Both axes of a stabilised camera use the same small motor, and one housing should suit both: two per aircraft, 120 a year.

Datum is the face the housing seats on, with the motor's axis upright. The seat has a 33.2 mm hole, room for a 44.4 mm flange and three M2 screws at 19.6 mm radius. The motor is 28 mm across and 18 high, its outside turns, and its top must stand 3.5 mm above the datum. Its foot has four M2 threads, 3 mm deep, at 8 mm radius. A 6 mm magnet on its shaft reaches 4.3 mm below the foot and must face a sensor on a 32 mm round board, with a gap of just under 3 mm. The board has two holes at 12 mm radius and 3 mm spacers. Three motor leads leave the foot at 11.5 mm radius, midway between two of its threads, and go down to the board.

The motor's heat must get out. A landing puts 69 N across the axis.

Motor, magnet and sensor must share one axis. The cup is turned, and its floor holes are drilled in the same clamping as its bore, true to that axis. The motor can still shift 0.15 mm in its screw holes, so 1 mm strips in the gap round it centre it while its screws are tightened. Aluminium also takes the heat from the motor's foot to the flange.

The cup is 33 mm outside, 0.2 mm under its seat, and 30 mm inside, which leaves 1 mm round the turning motor. Its floor lies 14.5 mm below the datum, so the 18 mm motor stands out by the 3.5 mm asked. The flange is 44 mm across and 1.5 mm thick.

The floor is 4 mm thick. An M2 x 6 screw through it enters the motor by 2 mm and cannot reach the end of the 3 mm thread. The magnet turns in an 8 mm centre hole and comes out 0.3 mm below, so with 3 mm spacers the board is 2.7 mm away.

The floor also has four 2.3 mm holes for the motor, two M2 threads for the board and a 4 mm hole for the leads.

The part in build123d (millimetres):

```python
"""Motor cup."""

import math
from build123d import *

UP = (0, 0, 1)
BASE = (Align.CENTER, Align.CENTER, Align.MIN)
CLEAR = {2: 2.3, 2.5: 2.8, 3: 3.4, 4: 4.5}  # clearance holes
MOTOR_SCREW_R = 8
CUP_D, CUP_BORE, CUP_FLANGE_D, CUP_FLANGE, CUP_DEEP, CUP_FLOOR = 33, 30, 44, 1.5, 14.5, 4
CUP_SCREW_R, CUP_BOARD_R, CUP_LEAD_R = 19.6, 12, 11.5


def facing(at, way, across=None):
    return Location(Plane(at, x_dir=across, z_dir=way))


def ring(radius, count, start=0):
    return [(radius * math.cos(a), radius * math.sin(a)) for a in (math.radians(start + 360 * k / count) for k in range(count))]


def boss(at, way, d, length, mode=Mode.ADD):
    with Locations(facing(at, way)):
        Cylinder(d / 2, length, align=BASE, mode=mode)


def bore(at, way, d, length):
    boss(at, way, d, length, Mode.SUBTRACT)


def turned(profile):
    """The half section of a round piece, from (diameter, z) corners."""
    with BuildSketch(Plane.XZ) as half:
        Polygon(*[(d / 2, z) for d, z in profile], align=None)
    return half.sketch


CUP_SCREWS = ring(CUP_SCREW_R, 3)
CUP_BOTTOM, CUP_MAGNET_HOLE, CUP_LEAD_HOLE = -CUP_DEEP - CUP_FLOOR, 8, 4
CUP_PROFILE = [(CUP_MAGNET_HOLE, CUP_BOTTOM), (CUP_D - 1, CUP_BOTTOM), (CUP_D, CUP_BOTTOM + 0.5), (CUP_D, 0), (CUP_FLANGE_D, 0), (CUP_FLANGE_D, CUP_FLANGE), (CUP_BORE, CUP_FLANGE), (CUP_BORE, -CUP_DEEP), (CUP_MAGNET_HOLE, -CUP_DEEP)]
MOTOR_SCREWS, BOARD_SCREWS = ring(MOTOR_SCREW_R, 4, 45), ring(CUP_BOARD_R, 2)

with BuildPart() as cup:
    revolve(turned(CUP_PROFILE), Axis.Z)
    with BuildSketch(Plane.XY.offset(CUP_BOTTOM)):
        with Locations(*MOTOR_SCREWS):
            Circle(CLEAR[2] / 2)
        with Locations(*BOARD_SCREWS):
            Circle(1)
        with Locations((0, CUP_LEAD_R)):
            Circle(CUP_LEAD_HOLE / 2)
    extrude(amount=CUP_FLOOR, mode=Mode.SUBTRACT)
    for x, y in CUP_SCREWS:
        bore((x, y, 0), UP, CLEAR[2], CUP_FLANGE)

result = cup.part
```
